Please design the middle gear of a robot's three-stage wheel drive. It turns freely on a fixed 2 mm steel pin at about 330 rpm, in grease.

Heights count from the top of the boss under it; the cover lies at 7.85.

- Driving it: a 12-tooth pinion, module 0.5, profile shift +0.3, 14.5 mm away, from -0.35 to 3.25.
- Driven by it: a 46-tooth gear, module 0.7, shift -0.3, 20.3 mm away, from 3.45 to 7.45. Its tip radius is 16.5, so it passes over our gear's larger part.

Both mates are acetal with 20° teeth. Each stage reduces 46:12. In a jam, the current limit holds the torque on the driven gear at 0.5 N m. Two per robot make 600,000 a year.

Both ratios and centre distances are given, so the teeth follow: 46 of module 0.5 with shift -0.3, and 12 of module 0.7 with shift +0.3. The design work is in the material and the body.

The mates are acetal, and acetal wears faster against itself, so this gear is PA6. In a jam its pinion takes 0.5 / 0.0161 = 31 N. Over the 4 mm of shared face and with a form factor of 0.3, that is 37 MPa. Moist PA6 yields at about 45 MPa, so the teeth bear this briefly, but would creep in a long jam. The current limit holds the load and doesn't end it, so the controller must switch the motor off within a second or so of a stall.

One moulding holds both sets of teeth, so no joint carries the torque. The large gear is 2.8 wide. A recess in its flat side leaves a web of 1.6, close to the thickness of the rim, so that it shrinks evenly and stays round. The pinion is 4.7 long and overlaps its mate at both ends. The whole gear is 7.5 high, which leaves 0.35 of end play. The bore is 2.12.

CAD program (build123d, mm):

```python
"""Second gear."""

from functools import cache
from math import acos, cos, degrees, pi, radians, sin, tan
from build123d import *

def polar(r, angle, centre=(0, 0)):
    return centre[0] + r * cos(radians(angle)), centre[1] + r * sin(radians(angle))


SIDES = (1, -1)  # left, right
ADD = Mode.ADD
CUT = Mode.SUBTRACT
DRAFT = 0.6
PIN_RUN = 2.12
FINE, COARSE, PINION, WHEEL_TEETH = 0.5, 0.7, 12, 46
SHIFT = 0.3
BACKLASH = 0.1
FACE = 2.8
CASE_T = 1.8
CASE_W = 15
SECOND_W = 5.5


def outline(*corners):
    """A polygon; a third number rounds that corner."""
    points = [corner[:2] for corner in corners]
    if sum(a[0] * b[1] - a[1] * b[0] for a, b in zip(points, points[1:] + points[:1])) < 0:
        points.reverse()
    with BuildSketch() as plan:
        Polygon(*points, align=None)
        for x, y, *radius in corners:
            if radius and radius[0]:
                fillet(plan.vertices().sort_by_distance((x, y))[0], radius[0])
    return plan.sketch


@cache
def teeth(module, count):
    """An involute spur gear of 20 degrees with a tooth on +x; pinions are shifted out, wheels in."""
    shift = SHIFT if count == PINION else -SHIFT
    pitch = module * count / 2
    base, root, tip = pitch * cos(radians(20)), pitch + module * (shift - 1.25), pitch + module * (shift + 0.9)
    thick = module * (pi / 2 + 2 * shift * tan(radians(20))) - BACKLASH / 2

    def half(r):
        roll = acos(min(base / r, 1))
        return degrees(thick / 2 / pitch + tan(radians(20)) - radians(20) - tan(roll) + roll)

    radii, step = (root, (max(root, base) + tip) / 2, tip), 360 / count
    with BuildLine() as tooth:
        for way in SIDES:
            ThreePointArc(*[polar(r, way * half(r)) for r in radii])
        Line(polar(tip, -half(tip)), polar(tip, half(tip)))
        Line(polar(root, half(root)), polar(root, step - half(root)))
    return Face(Wire([Rot(0, 0, k * step) * edge for k in range(count) for edge in tooth.edges()]))


def drawn(plans, z0, z1, draft=DRAFT, on=Plane.XY):
    """Plans extruded from z0, where they have their size, to z1, narrowing by the draft."""
    faces = [face for plan in (plans if isinstance(plans, list) else [plans]) for face in plan.faces()]
    faces = [on.offset(z0).location * (face if face.normal_at().Z * (z1 - z0) > 0 else -face) for face in faces]
    return [extrude(face, abs(z1 - z0), taper=draft, mode=Mode.PRIVATE) for face in faces]


def prism(plans, z0, z1, mode=ADD, draft=DRAFT, on=Plane.XY):
    return add(drawn(plans, z0, z1, draft, on), mode=mode)


def slab(plans, z0, z1, mode=ADD, on=Plane.XY):
    """Plans extruded without draft."""
    return prism(plans, z0, z1, mode, 0, on)


def posts(places, d, z0, z1, mode=ADD, draft=DRAFT, on=Plane.XY):
    """Round posts or holes of diameter d at z0, narrowing toward z1."""
    high, way = abs(z1 - z0), on.z_dir * (1 if z1 > z0 else -1)
    feet = [Plane(on.from_local_coords((x, y, z0)), z_dir=way) for x, y, *_ in places]
    tip = d / 2 - high * tan(radians(draft))
    return add([Solid.make_cone(d / 2, tip, high, foot) if draft else Solid.make_cylinder(d / 2, high, foot) for foot in feet], mode=mode)


def rounds(places, d, z0, z1, mode=ADD, on=Plane.XY):
    return posts(places, d, z0, z1, mode, 0, on)


def holes(places, d, z0, z1, on=Plane.XY):
    return rounds(places, d, z0, z1, CUT, on)


def turned(profile, places=((0, 0),), mode=ADD):
    """A profile (radius, z) revolved about upright axes."""
    solid = revolve(Plane.XZ * outline(*profile), Axis.Z, mode=Mode.PRIVATE)
    return add([Pos(x, y) * solid for x, y, *_ in places], mode=mode)


O = [(0, 0)]


def gear_wheel(module, count, face, hub):
    """A toothed rim on a web, with its hub."""
    slab(teeth(module, count), 0, face)
    rim = module * (count / 2 - 1.55) - 1.3
    turned([(hub / 2, 0), (rim, 0), (rim - 0.1, face - 1.6), (hub / 2 + 0.1, face - 1.6)], mode=CUT)


module = COARSE
face = CASE_W - CASE_T - 0.2 - SECOND_W - FACE

with BuildPart() as gear:
    gear_wheel(FINE, WHEEL_TEETH, FACE, 5)
    slab(teeth(module, PINION), FACE, FACE + face)
    holes(O, PIN_RUN, 0, FACE + face)

result = gear.part
```
